Needed: a bracket that stands over the height-setting ring of a mower's cutting unit, keeps that ring down, steadies the motor cup passing through it and carries a small gearmotor. Datum: cup axis and the drum's four support lugs, z 0 at their faces, mm.

- Lugs: on radius 74 at 45°, with 4.2 screws from above. On three of them a curb 2.5 high stands on the face; its slot, 16.2 wide and pointing at the axis, goes down to the face.
- Ring: 123 across its teeth, which lie between z 49 and 57; its hub, 94.7 across, ends at z 59 and needs 0.3 of end play.
- Cup: 89.2 over its thread crests.
- Gearmotor: 25 diameter, axis at y 73.5, 7 pilot, two M3 screws 17 apart along x, standing upright with its shaft down. The pinion on it reaches z 62.
- Battery: its face lies at x -71.

The ring pushes up with 100 N at most. Dry, warm room. 60,000 a year.

The ring's push, the cup's guide and the pinion's distance all refer to one axis, so one stiff moulding in glass-filled PA6 carries them.

A plate 128 mm square and 3 mm thick lies at z 63.5, which leaves 1.5 mm above the pinion. A rounded tongue on one side carries the gearmotor, with a 7.1 mm hole for its pilot.

A sleeve hangs from the plate to z 59.3 and gives the ring its 0.3 mm of end play. Its bore of 89.8 mm guides the cup's thread crests with 0.3 mm on the radius.

Four hollow legs, 16 mm across at the foot, stand on the lugs and fit the three slots with 0.2 mm. They pass the ring's teeth with about 3.5 mm to spare. Screw and driver go down inside them, so short screws are enough: the leg's floor is only 3 mm thick. The 100 N push gives 25 N a leg.

CAD program (CadQuery, mm):

```python
"""Height bracket. Holds the ring down on the drum, guides the cup by the crests of its thread, and carries the height motor.
The faces of the drum's lugs, z 0 in the brief, lie at z 120 here."""

import cadquery as cq

WALL = 3
DRAFT = 1
CLEAR = 4.6
CUP_R = 42
THREAD_DEPTH = 2.6
GUIDE_TOP = 120
GUIDE_PLAY = 0.3
DRUM_TOP = 167
RING_H = 12
DRUM_SCREW_R = 74
MODULE = 1.5
RING_TEETH = 80
PINION_TEETH = 18
PINION_Y = MODULE * (RING_TEETH + PINION_TEETH) / 2
BRACKET_Z = 183.5
BRACKET_LEG = 16
LIFT_SCREWS = 17


def level(z):
    return cq.Workplane("XY", origin=(0, 0, z))


def post(tip, root, d):
    """An upright round boss, d across at its tip and thicker toward its root."""
    return level(tip).circle(d / 2).extrude(root - tip, taper=-DRAFT)


def bracket_legs(tip, root, d):
    return level(tip).polarArray(DRUM_SCREW_R, 45, 360, 4).circle(d / 2).extrude(root - tip, taper=-DRAFT)


top, bore = BRACKET_Z + WALL, CUP_R + THREAD_DEPTH + GUIDE_PLAY

plate = level(BRACKET_Z).rect(128, 128).extrude(WALL).edges("|Z").fillet(12)
motor_seat = level(BRACKET_Z).center(0, PINION_Y - 10).slot2D(20 + 34, 34, 90).extrude(WALL)
drum_screws = level(GUIDE_TOP - 1).polarArray(DRUM_SCREW_R, 45, 360, 4).circle(CLEAR / 2).extrude(5)
motor_shaft = level(BRACKET_Z - 1).center(0, PINION_Y).circle(7.1 / 2).extrude(WALL + 2)
motor_screws = (
    level(BRACKET_Z - 1)
    .pushPoints([(-LIFT_SCREWS / 2, PINION_Y), (LIFT_SCREWS / 2, PINION_Y)])
    .circle(3.4 / 2)
    .extrude(WALL + 2)
)

result = (
    plate.union(motor_seat)
    .union(post(DRUM_TOP + RING_H + 0.3, top, 2 * bore + 6))
    .union(bracket_legs(GUIDE_TOP, top, BRACKET_LEG))
    .cut(bracket_legs(GUIDE_TOP + WALL, top + 1, BRACKET_LEG - 2 * WALL))
    .cut(post(DRUM_TOP + RING_H, top + 1, 2 * bore))
    .cut(drum_screws)
    .cut(motor_shaft)
    .cut(motor_screws)
)
```
